A toy quadcopter's camera is tilted by fingertip through 90°, and this housing holds its module; 200,000 a year. Let x be the tilt axis and z the optical axis, in mm: the module is a 6 x 6 x 2 block with its front at z 0.3 and a lens barrel 4.6 across reaching z 4.0, with a 2.0 wide tip to z 4.8. The housing turns in two O-rings, 2 bore and 1 cord, centred at x ±6.25 in 3.6 bores through plates whose inner faces are at x ±5.7; fixed stops wait outside the plates, out to x 8.4 or more and from 2.2 off the tilt axis, with faces 0.7 behind it for the level view and 0.7 below it for the downward view. A cap closes the back at z -1.4, with keys 1.1 x 2.4 x 1 at x ±3.85. A finger may press the face with 10 N.

The picture must sit square to the tilt axis, so the module drops from behind into a 6.1 mm square seat, while the lens stands free in a cone in front of it. The lens tip ends 0.5 mm behind the front face, so a finger meets the housing first.

Injection moulded ABS suits a small round body with pins, and it cements well to a cap. The body is 11 mm across, 0.2 mm clear of each plate. A stub pin on either side carries an O-ring groove, and the squeezed ring serves as bearing and brake in one.

The pin is weakest in the groove, at 2.0 mm. Each takes 5 N at 0.65 mm from the groove's inner edge: 3.25 N mm / 0.785 mm³ = 4 MPa. A finger 1.4 mm thick and 3.2 mm long at each pin's end meets the stops. Notches beside the seat take the cap's keys.

CAD program (OpenSCAD, mm):

```openscad
// Camera housing.

$fn = 96;

RIB = 1.1;
LEAD_IN = 0.3;
FIT = 0.1;  // gap between mouldings that lie side by side
CAMERA_R = 5.5;
CAMERA_FRONT = 5.3;
CAMERA_BACK = 1.4;
LENS_RING = 3.2;
LENS_EYE = 2.2;
STUB_D = 2.7;
STUB_END = 8.4;
STOP_FINGER = 3.2;
FINGER_T = 1.4;
RING_BORE = 2;
RING_CORD = 1;
BEARER_X = 5.7;
SENSOR = 6;
SENSOR_SEAT = 0.3;
LENS_D = 4.6;
LENS_L = 3.7;
MODULE_PLAY = 0.3;
CAP_KEY = [1.1, 2.4, 1];
CAP_KEY_X = 3.85;
eps = 0.01;

// Points between p and q on a clockwise arc of radius r
function arc_between(p, q, r, steps = 24) =
    let (
        d = q - p,
        l = norm(d),
        c = (p + q) / 2 - sqrt(r * r - l * l / 4) * [-d[1], d[0]] / l,
        a = atan2(p[1] - c[1], p[0] - c[0]),
        b = atan2(q[1] - c[1], q[0] - c[0])
    )
    [for (i = [1 : steps - 1]) let (t = a + (b - a) * i / steps) c + r * [cos(t), sin(t)]];

// The module's square seat, which clocks the picture to the tilt axis; the lens stands free in front of it
module camera_room() {
    seat = SENSOR + FIT;
    mouth = seat + 2 * LEAD_IN + 2 * eps;
    key = [2 * CAP_KEY_X + CAP_KEY[0] + FIT, CAP_KEY[1] + FIT, CAP_KEY[2] + LEAD_IN + eps];

    translate([0, 0, -CAMERA_BACK - eps]) {
        linear_extrude(SENSOR_SEAT + CAMERA_BACK + eps)
            square(seat, center = true);
        linear_extrude(LEAD_IN + 2 * eps, scale = (seat - 2 * eps) / mouth)
            square(mouth, center = true);
        translate([-key[0] / 2, -key[1] / 2, 0])
            cube(key);
    }
    translate([0, 0, SENSOR_SEAT - eps])
        cylinder(r1 = SENSOR / 2 - FIT, r2 = LENS_D / 2 + 0.2, h = LENS_L + MODULE_PLAY + eps);
}

module shell() {
    rim = [LENS_RING + 0.4, CAMERA_FRONT - 0.2];
    rotate_extrude()
        polygon(concat(
            [
                [CAMERA_R, 0],
                [CAMERA_R - 0.04, -CAMERA_BACK],
                [LENS_EYE / 2, -CAMERA_BACK],
                [LENS_EYE / 2, SENSOR_SEAT + LENS_L + MODULE_PLAY],
                [LENS_EYE / 2 + 0.2, CAMERA_FRONT - 0.1],
                [LENS_RING - 0.5, CAMERA_FRONT],
                [LENS_RING - 0.4, CAMERA_FRONT - 0.3],
                [LENS_RING, CAMERA_FRONT - 0.3],
                [LENS_RING + 0.1, CAMERA_FRONT - 0.1],
                rim
            ],
            arc_between(rim, [CAMERA_R, 0], 8.5)
        ));
}

// stub pin with the O-ring's groove
module stub() {
    rotate([0, 90, 0])
        rotate_extrude()
            difference() {
                translate([0, CAMERA_R - 0.8])
                    square([STUB_D / 2, STUB_END - CAMERA_R + 0.8]);
                translate([RING_BORE / 2, BEARER_X + RIB / 2 - (RING_CORD + 0.3) / 2])
                    square([RING_CORD, RING_CORD + 0.3]);
            }
}

// stop finger
module finger() {
    translate([STUB_END - FINGER_T, 0, -FINGER_T / 2])
        cube([FINGER_T, STOP_FINGER, FINGER_T]);
}

union() {
    difference() {
        shell();
        camera_room();
    }
    for (side = [0, 1])
        mirror([side, 0, 0]) {
            stub();
            finger();
        }
}
```
